Under the jaw of a toy's talking head hangs a lit mouth, and this is the upper half of its box, 50,000 a year; heights are from the plane where it meets the lower half, y forward from the neck's axis. The lower half is 68 wide, runs from y 41 to 80 and brings 2.6 mm screws at (±26, 50); above, two 5.2 mm bosses with pilots for 2.6 mm screws end at height 22 over (±18.5, 56), reached through 6.2 mm holes in the jaw. A window and a mask, each 64 × 24 × 1.5 with round ends and a dip of 3 mm in the middle of the upper edge, stand with their front at y 77.6, and a board 50 × 20 × 1.6 has its back at y 66 and its top edge at 8.8; a 2.6 mm cable leaves at the middle of the rear, and everything must stay put at 25 g.

This half carries the whole mouth, so the fixings to the head belong here. Two posts of 5.2 mm rise through the jaw to height 22 and meet the bosses end to end. Long screws pass up through them from inside the box, where the lower half later hides the heads.

It is an ABS moulding with 1.8 mm walls, 14 mm high, and a dip of 3 mm in its upper edge. The front leaves a 3 mm bezel round the opening, which covers the window's edges.

Window, mask and board need no screws. Ribs at x 19 to 24 on each side come down to height 7.2 and form slots. The board's slot is 1.8 mm wide for 1.6 mm, and another rib backs the mask. Everything slides in from below, and the lower half shuts it in.

Two bosses take that half's screws. Half of a 9 mm spout at the rear guides the cable through a 5 mm hole.

The part in FreeCAD (millimetres):

```python
"""Mouth top."""

import math
import FreeCAD as App
import Part
from FreeCAD import Vector

DRAFT = 0.7
BORE_DRAFT = 0.55
BIG, SMALL = 3.0, 2.6  # tapping screws in housings and in mechanisms
PILOT = {BIG: 2.4, SMALL: 2.05}
CLEAR = {BIG: 3.3, SMALL: 2.9}
BOSS = {BIG: 6.0, SMALL: 5.2}
LEAD_IN = 0.4
BOARD = 1.6
MOUTH, MOUTH_Z, MOUTH_Y, MOUTH_WALL, BEZEL, MOUTH_DIP = (68, 28), 185.5, (41, 80), 1.8, 3, (11.5, 15, 3)
MOUTH_POSTS = [(18.5, 56), (-18.5, 56)]
MOUTH_SCREWS = [(26, 50), (-26, 50)]
MOUTH_SPOUT = (9, 3)
WINDOW_Y = 77.6
PANE = 1.5
MOUTH_BOARD_Y = 66
LOWER_Z = 214.5


def lean(height, angle=DRAFT):
    return height * math.tan(math.radians(angle))


def peg(at, d, root, tip, taper=DRAFT):
    """A round post or core pin, d across at its tip and wider toward its root."""
    long = abs(tip - root)
    direction = Vector(0, 0, math.copysign(1, tip - root))
    return Part.makeCone(d / 2 + lean(long, taper), d / 2, long, Vector(*at, root), direction)


def brick(xs, ys, root, tip, taper=DRAFT):
    """A rib or pocket, xs by ys at its tip and wider toward its root."""
    (x0, x1), (y0, y1) = sorted(xs), sorted(ys)

    def section(z, grow):
        corners = [(x0 - grow, y0 - grow), (x1 + grow, y0 - grow), (x1 + grow, y1 + grow), (x0 - grow, y1 + grow)]
        return Part.makePolygon([Vector(x, y, z) for x, y in corners + corners[:1]])

    sections = [section(root, lean(abs(tip - root), taper)), section(tip, 0)]
    if tip < root:
        sections.reverse()
    return Part.makeLoft(sections, True, True)


def posts(places, d, root, tip, taper=DRAFT):
    return [peg(at, d, root, tip, taper) for at in places]


def bores(places, d, mouth, end):
    """Cored holes, d across at the mouth and narrower toward the end."""
    return posts(places, d - 2 * lean(abs(end - mouth), BORE_DRAFT), mouth, end, BORE_DRAFT)


def lead_ins(places, d, face, toward, size=LEAD_IN):
    """Chamfers the mouths of holes that run from a face toward a depth."""
    return posts(places, d - 0.1, face, face + math.copysign(size + 0.05, toward - face), 45)


def pilots(places, screw, face, end):
    """Pilot holes for tapping screws, with a lead-in."""
    d = PILOT[screw]
    return bores(places, d, face, end) + lead_ins(places, d, face, end)


def mouth_outline(inset, y):
    """The upper half of a slot with a dip under the nose."""
    inner, outer, deep = MOUTH_DIP
    top = MOUTH[1] / 2 - inset
    straight = (MOUTH[0] - MOUTH[1]) / 2
    slant = top * math.sqrt(0.5)
    points = [
        Vector(-straight, y, top),
        Vector(-outer - 0.4 * inset, y, top),
        Vector(-inner - 0.4 * inset, y, top - deep),
        Vector(inner + 0.4 * inset, y, top - deep),
        Vector(outer + 0.4 * inset, y, top),
        Vector(straight, y, top),
    ]
    left, right = Vector(-straight - top, y, 0), Vector(straight + top, y, 0)
    edges = [Part.Arc(left, Vector(-straight - slant, y, slant), points[0]).toShape()]
    edges += [Part.LineSegment(a, b).toShape() for a, b in zip(points, points[1:])]
    edges.append(Part.Arc(points[-1], Vector(straight + slant, y, slant), right).toShape())
    edges.append(Part.LineSegment(right, left).toShape())
    return Part.Face(Part.Wire(edges))


def mouth_body(inset):
    rear, front = MOUTH_Y[0] + inset, MOUTH_Y[1] - inset
    half = MOUTH[0] / 2 + 1 - inset

    def section(z):
        shrink = lean(z, 1)
        slide = shrink * (math.sqrt(2) - 1)  # moves the ends of the slanted corners
        corners = [
            (-half + 6 + slide, rear + shrink),
            (half - 6 - slide, rear + shrink),
            (half - shrink, rear + 6 + slide),
            (half - shrink, front - shrink),
            (-half + shrink, front - shrink),
            (-half + shrink, rear + 6 + slide),
        ]
        return Part.makePolygon([Vector(x, y, z) for x, y in corners + corners[:1]])

    body = Part.makeLoft([section(0), section(MOUTH[1])], True, True)
    return body.common(mouth_outline(inset, 0).extrude(Vector(0, 100, 0)))


def mouth_openings():
    """The window inside the bezel, and the hole for the cable."""
    window = mouth_outline(BEZEL, MOUTH_Y[1] - 3).extrude(Vector(0, 5, 0))
    start = MOUTH_Y[0] - MOUTH_SPOUT[1] - 1
    cable = Part.makeCylinder(2.5, MOUTH_Y[0] + 3 - start, Vector(0, start, 0), Vector(0, 1, 0))
    return [window, cable]


room = mouth_body(MOUTH_WALL)
tip = MOUTH[1] / 2 - MOUTH_WALL - MOUTH_DIP[2] - 2
ribs = []
for y0, y1 in ((WINDOW_Y - 2 * PANE - 1.3, WINDOW_Y - 2 * PANE - 0.1), (MOUTH_BOARD_Y + BOARD + 0.1, MOUTH_BOARD_Y + BOARD + 1.3), (MOUTH_BOARD_Y - 1.3, MOUTH_BOARD_Y - 0.1)):
    for end in (-1, 1):  # ribs that hold window, mask and board
        ribs.append(brick((end * 19, end * 24), (y0, y1), 15, tip))
room = room.cut(ribs + posts(MOUTH_SCREWS, BOSS[SMALL], 15, 0))

spout = Part.makeCylinder(MOUTH_SPOUT[0] / 2, MOUTH_SPOUT[1] + 1, Vector(0, MOUTH_Y[0] - MOUTH_SPOUT[1], 0), Vector(0, 1, 0))
spout = spout.common(Part.makeBox(20, 20, 20, Vector(-10, 30, 0)))

part = mouth_body(0).fuse(spout).removeSplitter()
part = part.cut(room)
part = part.cut(mouth_openings())
for pilot in pilots(MOUTH_SCREWS, SMALL, 0, 9):
    part = part.cut(pilot)
part = part.fuse(posts(MOUTH_POSTS, BOSS[SMALL], MOUTH[1] / 2 - 1, LOWER_Z - 7 - MOUTH_Z))
part = part.cut(posts(MOUTH_POSTS, CLEAR[SMALL] - 0.1, LOWER_Z - MOUTH_Z, MOUTH[1] / 2 - MOUTH_WALL, BORE_DRAFT))

result = part.removeSplitter()
Part.show(result)
```
